This is the last turning part of a toy's gearmotor, where a child plugs in a cross axle 4.75 mm over its 1.8 mm ribs; it gives 160 rpm and up to 27 mN m when held. Measured inward from the mouth of a greased nylon bearing, the bore is 7.12 mm and widens inward at 0.5 degrees a side, ends in a thrust shoulder at 7.8, and three planets 1.6 mm wide with 1.3 bores lie from 8.8 to 10.4, on a radius of 3.6. The axle goes in to 5.7 mm, a 1 mm spigot from behind reaches 8.1 and needs centring, ring teeth beside the planets leave 10.4 mm, and the axle carries either a 4 g load 22 mm outside or a gear pushed sideways with 2.4 N at 4.2 mm; 90,000 a year.

Everything outside hangs on this one bearing, so the journal uses its whole length. It is 7.0 mm at the mouth with the same 0.5 degree taper as the bore, which keeps the play at 0.12 mm all along. Acetal runs well in nylon, and moulding gives journal, socket and pins in one piece.

A flange 9.6 across and 0.8 thick bears on the shoulder, so a pull on the axle can't draw the hub out. Three 1.2 mm pins behind it carry the planets. At stall each takes 27 / (3 x 3.6) = 2.5 N, 0.9 mm from its root, or 13 MPa.

The socket pinches two ribs of the axle by 0.02 mm and leaves the other two free. That is a light grip, because the wall round it is only about 1.1 mm and must not swell the journal. A 1.1 mm hole through the floor centres the spigot. The gate is on the flange's rim, clear of every running face.

CAD program (OpenSCAD, mm):

```openscad
/* Output hub. The last carrier. Its flange bears on the bearing's thrust shoulder, and its journal runs, greased, in the bearing's whole length.
z = 0 is the flange's face toward the planets, 8.7 mm inward from the bearing's mouth, and z runs outward to the mouth.
SOCKET_X, CAN_X, HUB_X and OUTPUT_END count outward from the motor's middle, 15.8 mm inward from the mouth. */

$fn = 96;

PITCH = 8;
GAP = 0.1;  // each face stands back from the grid
AXLE_D = 4.75;
AXLE_RIB = 1.8;
TIP_PLAY = 0.1;  // across the ribs that it leaves free
FLANK_PLAY = 0.04;
DRAFT = 0.5;
SLOPE = tan(DRAFT);
LEAD_IN = 0.3;
MOTOR_L = 4 * PITCH - 2 * GAP;
FINE_MODULE = 0.3;
SUN_TEETH = 12;
PLANET_TEETH = 12;
STAGES = 3;
PLANETS = 3;
ORBIT = FINE_MODULE * (SUN_TEETH + PLANET_TEETH) / 2;
PLANET_W = 1.6;
TOOTH_LEAD_IN = 0.2;
PLANET_PIN_D = 1.2;
END_PLAY = 0.1;
CARRIER_D = 9.6;
CARRIER_T = 0.8;
STAGE_L = PLANET_W + CARRIER_T + 2 * END_PLAY;
JOURNAL_D = 7;  // at the mouth; journal and bore have the same draft
SOCKET_X = 10.1;  // where an axle bottoms
SOCKET_GRIP = 0.02;
WASHER = [5.3, 10, 1];
CAN_X = -0.9;
HUB_X = CAN_X + WASHER[2] + STAGES * STAGE_L - CARRIER_T;
OUTPUT_END = MOTOR_L / 2 - GAP;
SHAFT_D = 1;
length = OUTPUT_END - HUB_X;
eps = 0.01;


module cross(d, rib) {
    intersection() {
        offset(r = -0.3) offset(delta = 0.3) {
            square([d + 1, rib], center = true);
            square([rib, d + 1], center = true);
        }
        circle(d = d);
    }
}


// Takes a standard cross axle and drives it by the flanks of its ribs. It pinches only the two ribs along y and leaves the other
// two free, so that the hub springs. The mouth is dished to lead the axle in.
module axle_hole(z0, z1, pinch) {
    translate([0, 0, z0])
        linear_extrude(z1 - z0 + eps) {
            cross(AXLE_D - pinch, AXLE_RIB + FLANK_PLAY);
            intersection() {
                circle(d = AXLE_D + TIP_PLAY);
                square([PITCH, AXLE_RIB + FLANK_PLAY], center = true);
            }
        }
    translate([0, 0, z1 - LEAD_IN])
        cylinder(h = LEAD_IN + eps, r1 = AXLE_RIB - 2 * LEAD_IN, r2 = AXLE_RIB + 2 * eps);
}


module planet_pins() {
    pin_l = PLANET_W + END_PLAY;
    for (i = [0 : PLANETS - 1])
        rotate([0, 0, i * 360 / PLANETS])
            translate([ORBIT, 0, -pin_l]) {
                cylinder(h = LEAD_IN, r1 = PLANET_PIN_D / 2 - LEAD_IN, r2 = PLANET_PIN_D / 2);
                translate([0, 0, LEAD_IN])
                    cylinder(h = pin_l - LEAD_IN + CARRIER_T / 2, d = PLANET_PIN_D);
            }
}


module journal_and_flange() {
    rotate_extrude()
        polygon([
            [0, 0],
            [CARRIER_D / 2, 0],
            [CARRIER_D / 2, CARRIER_T],
            [JOURNAL_D / 2 + (length - CARRIER_T) * SLOPE, CARRIER_T],
            [JOURNAL_D / 2 + TOOTH_LEAD_IN * sin(DRAFT), length - TOOTH_LEAD_IN * cos(DRAFT)],
            [JOURNAL_D / 2 - TOOTH_LEAD_IN, length],
            [0, length]
        ]);
}


difference() {
    journal_and_flange();
    axle_hole(SOCKET_X - HUB_X, length, SOCKET_GRIP);
    translate([0, 0, -eps])
        cylinder(h = length + 2 * eps, d = SHAFT_D + GAP);
}
planet_pins();
```
